- Underside of the short wing panel between a drone's fuselage and its right rotor boom.
- Datum: the wing root's leading edge; x aft, y out from the aircraft's centreline, z up from the chord plane.
- Section: 13 per cent thick, 2 per cent camber. Chord 250 mm at y 90 and 235 mm at y 356, straight between. Leading edge at x 0 at y 90 and at x -3.3 at y 356. Trailing edge of the whole wing 1.9 mm thick.
- Ends: the neighbouring fairings stand flush at y 90 and y 356. Each offers a tongue 10 mm long under the skin.
- Inside: a rigid filler supports it over most of the chord. The upper skin meets it on the chord plane, at nose and tail.
- Load: about 0.9 kPa of air pressure in a 3 g gust. Spars carry the bending.
- Outdoors, sun and light rain; knocks in handling.
- Yearly need: 150.

With a filler behind it and spars for the bending, this skin only has to hold the wing's shape and survive knocks. Polycarbonate sheet does that at 0.8 mm, and the panel weighs about 62 g: 0.065 m² x 0.8 mm x 1.2 g/cm³. Bare, it would yellow and turn brittle in the sun, so the outside is painted white, which comes on top of the 62 g. The paint must be one made for polycarbonate, as strong solvents crack it.

It is formed over a tool and trimmed on a router. The split on the chord plane makes that possible: the skin is a shallow dish some 12 mm deep that lifts straight off, where a skin wrapped round the nose would lock on to its tool.

At the nose the edge stops 0.08 mm short of the chord plane, which leaves 0.16 mm for glue between the two skins. At the tail the inner faces of the two skins end 0.15 mm below and 0.17 mm above that plane, so the glue is about 0.3 mm thick at the very edge and thicker ahead of it: it must be a gap-filling one. At each end the skin stops 0.1 mm short of the fairing and lies on the tongue, so the outside stays flush. There are no openings, so each edge is one plain cut.

The model, in CadQuery:

```python
"""Right inner bottom skin."""

import math
import cadquery as cq

SEAM = 0.05
FORMED_SEAM = 0.08
WING_FOIL = (0.13, 0.02, 0.95)  # thickness, camber, half the trailing edge
ROOT_Y, PYLON_Y, BREAK_Y, TIP_Y = 90, 356, 408, 1100
WING_ROWS = [(ROOT_Y, 0, 250, 0), (BREAK_Y, -4, 232, 0), (TIP_Y, -15, 140, 0)]
SKIN = 0.8


def foil_height(chord, foil, s, side):
    thick, camber, edge = foil
    half = 5 * thick * chord * (0.2969 * math.sqrt(s) - 0.126 * s - 0.3516 * s ** 2 + 0.2843 * s ** 3 - 0.1036 * s ** 4) + edge * s
    return 4 * camber * chord * s * (1 - s) + side * half


def foil_points(row, foil, side, inset=0):
    """One side of a four-digit aerofoil, from nose to tail, as x, z."""
    _, lead, chord, rise = row
    steps, points = 14, []
    for k in range(steps + 1):
        s = (k / steps) ** 2
        z = foil_height(chord, foil, s, side)
        slope = math.atan2(side * (foil_height(chord, foil, s + 1e-6, side) - z), 1e-6 * chord) if s else math.pi / 2
        points.append((lead + s * chord + inset * math.sin(slope) * (k < steps), rise + z - side * inset * math.cos(slope)))
    return points


def row_at(rows, y):
    a, b = next((pair for pair in zip(rows, rows[1:]) if y <= pair[1][0]), rows[-2:])
    return tuple(p + (q - p) * (y - a[0]) / (b[0] - a[0]) for p, q in zip(a, b))


def wing_rows(*ys):
    return [row_at(WING_ROWS, y) for y in ys]


def skin_wire(row, side):
    """The closed section of the skin at one row of the wing."""
    outer = foil_points(row, WING_FOIL, side)
    inner = foil_points(row, WING_FOIL, side, SKIN)[::-1]
    parameters = list(range(len(outer)))
    return (
        cq.Workplane("XZ", origin=(0, row[0], 0))
        .spline(outer, parameters=parameters)
        .lineTo(*inner[0])
        .spline(inner, parameters=parameters)
        .close()
        .val()
    )


INNER_SKIN_Y = (ROOT_Y + 2 * SEAM, PYLON_Y - 2 * SEAM)
side = -1

wires = [skin_wire(row, side) for row in wing_rows(*INNER_SKIN_Y)]
above_seam = cq.Workplane("XY", origin=(0, 0, side * FORMED_SEAM)).box(1000, 1000, 100, centered=(True, True, False))

result = cq.Workplane(obj=cq.Solid.makeLoft(wires, True)).cut(above_seam)
```
